This is the visible front plate of a half-width rack unit, 1,000 a year. It holds the unit in the rack, lets cooling air in and frames the controls. Rails take the weight, so it only retains.

Datum: x right of centre, z from the underside of the body, which is 210 wide and 127 high behind the plate. The bay is 220 x 150 mm, centred on z 63.5, with M4 screws at x ±80, z -4.5 and 131.5. The inner wall behind takes M3 fixings at (±93,20) and (±93,107), and is open for air over x ±86, z 16 to 70, and for the pane, keys and lamps over x ±75, z 83 to 111. A fan draws 50 m³/h. IP20 applies.

A clear pane, 74 x 24, is glued behind at (-34,97). Keys of 10 diameter, flush with the front, stand at x 16, 32, 48, 64, z 89; lamps of 3 diameter stand above them at z 107. Clean-room air, wiped with alcohol.

A flat plate with many openings suits laser cutting, which needs no die. I use 3 mm aluminium 5052-H32, anodised against wiping, at 212 x 145 mm. That leaves 4 mm at each side of the bay and 2.5 mm above and below.

The rack holes are 4.5 mm. They clear the body by 2.25 mm and leave 2.25 mm of metal to the plate's edge, its thinnest place, which is acceptable because the screws only retain.

Air enters by 46 upright slots of 24 x 4 mm, narrow enough for IP20. They open about 4,260 mm², so 50 m³/h passes at 3.3 m/s. Webs of 3.5 mm stand between them.

The display opening is 66 x 16 mm and leaves the pane a 4 mm gluing rim. Keys and lamps get 0.6 mm of clearance all round. Four 3 mm holes take pressed studs, so the fixings to the inner wall need no screw heads in front.

The model, in CadQuery:

```python
"""Front panel: y here is the brief's height z; the back face lies on z = 0 and the front faces +z."""

import cadquery as cq

H = 127
WINDOW_R = 1.5
PIN_D = 3
PANEL_W, PANEL_H, PANEL_T, PANEL_R = 212, 145, 3, 3  # for half a bay of 150, three units of a JIS rack
RACK_HOLES, RACK_D = [(x, H / 2 + y) for x in (-80, 80) for y in (-68, 68)], 4.5
PANEL_STUDS = [(x, y) for x in (-93, 93) for y in (20, 107)]
VENTS, VENT = [(7.5 * column, y) for column in range(-11, 12) for y in (29, 57)], (24, 4)
DISPLAY = (-34, 97)
DISPLAY_WINDOW = (66, 16)
KEYS = [(x, 89) for x in (16, 32, 48, 64)]
KEY_D = 10
LAMPS, LAMP_D = [(x, 107) for x, _ in KEYS], 3  # power, accelerating, normal, alarm
KEY_HOLE, LAMP_HOLE = KEY_D + 1.2, LAMP_D + 1.2


def holes(d, places, depth=PANEL_T):
    return cq.Workplane("XY").pushPoints(places).circle(d / 2).extrude(depth)


def control_openings():
    """The openings for the display, keys and lamps."""
    return (
        cq.Workplane("XY")
        .center(*DISPLAY)
        .rect(*DISPLAY_WINDOW)
        .extrude(PANEL_T)
        .edges("|Z")
        .fillet(WINDOW_R)
        .union(holes(KEY_HOLE, KEYS))
        .union(holes(LAMP_HOLE, LAMPS))
    )


panel = (
    cq.Workplane("XY")
    .center(0, H / 2)
    .rect(PANEL_W, PANEL_H)
    .extrude(PANEL_T)
    .edges("|Z")
    .fillet(PANEL_R)
    .cut(control_openings())
    .cut(cq.Workplane("XY").pushPoints(VENTS).slot2D(*VENT, angle=90).extrude(PANEL_T))
    .cut(holes(RACK_D, RACK_HOLES))
    .cut(holes(PIN_D, PANEL_STUDS))
)

result = panel
```
